Under a quadcopter's centre plate hang two 10 mm rails that carry battery and camera. Each rail is held at two places, by a part screwed up against the plate's underside, 14 mm above the rail's axis. There the 1.6 mm plate has two 2.4 mm holes, 5 mm either side of the rail, for 2.2 × 6.5 mm tapping screws from above. The rail sits in a bought rubber grommet made for a 12 mm hole in a 4.4 mm panel; the grommet's lips are 14.6 mm across. In the hardest climb the payload pulls with 22 N, at worst on two of the four supports. 6,000 a year are wanted.

Strength is no issue. The worst 11 N on the two 1.8 × 4.4 mm sections beside the hole makes 0.7 MPa, so the grommet and the screws set the sizes.

The part is a flat eye, 4.4 mm thick as the grommet asks, with a 12 mm hole. At 15.6 mm wide it backs the grommet's lips all round. Its sides run straight up to a foot 14 mm above the rail's axis, where the end face bears on the plate.

Two 1.7 mm pilot holes, 5.6 mm deep, take the screws, which enter by 4.9 mm. They stop well short of the grommet's hole. PA6-GF30 holds tapping screws without inserts, and the plain shape moulds with a parting line at half thickness and one slide for the pilots. That suits 6,000 a year better than cutting and drilling each from sheet.

The model, in CadQuery:

```python
"""Rail hanger. The rail runs along z; the foot faces +y."""

import cadquery as cq

TAPPER_PILOT = 1.7
TAPPER_DEPTH = 5.6
RAIL_DROP = 14
HANGER_W = 15.6
HANGER_T = 4.4
HANGER_BORE = 12
HANGER_SCREW_X = 5

hanger = (
    cq.Workplane("XY")
    .moveTo(-HANGER_W / 2, 0)
    .threePointArc((0, -HANGER_W / 2), (HANGER_W / 2, 0))
    .lineTo(HANGER_W / 2, RAIL_DROP)
    .lineTo(-HANGER_W / 2, RAIL_DROP)
    .close()
    .moveTo(0, 0)
    .circle(HANGER_BORE / 2)
    .extrude(HANGER_T / 2, both=True)
)
pilots = (
    cq.Workplane("XZ", origin=(0, RAIL_DROP, 0))
    .pushPoints([(HANGER_SCREW_X, 0), (-HANGER_SCREW_X, 0)])
    .circle(TAPPER_PILOT / 2)
    .extrude(TAPPER_DEPTH)
)

result = hanger.cut(pilots)
```
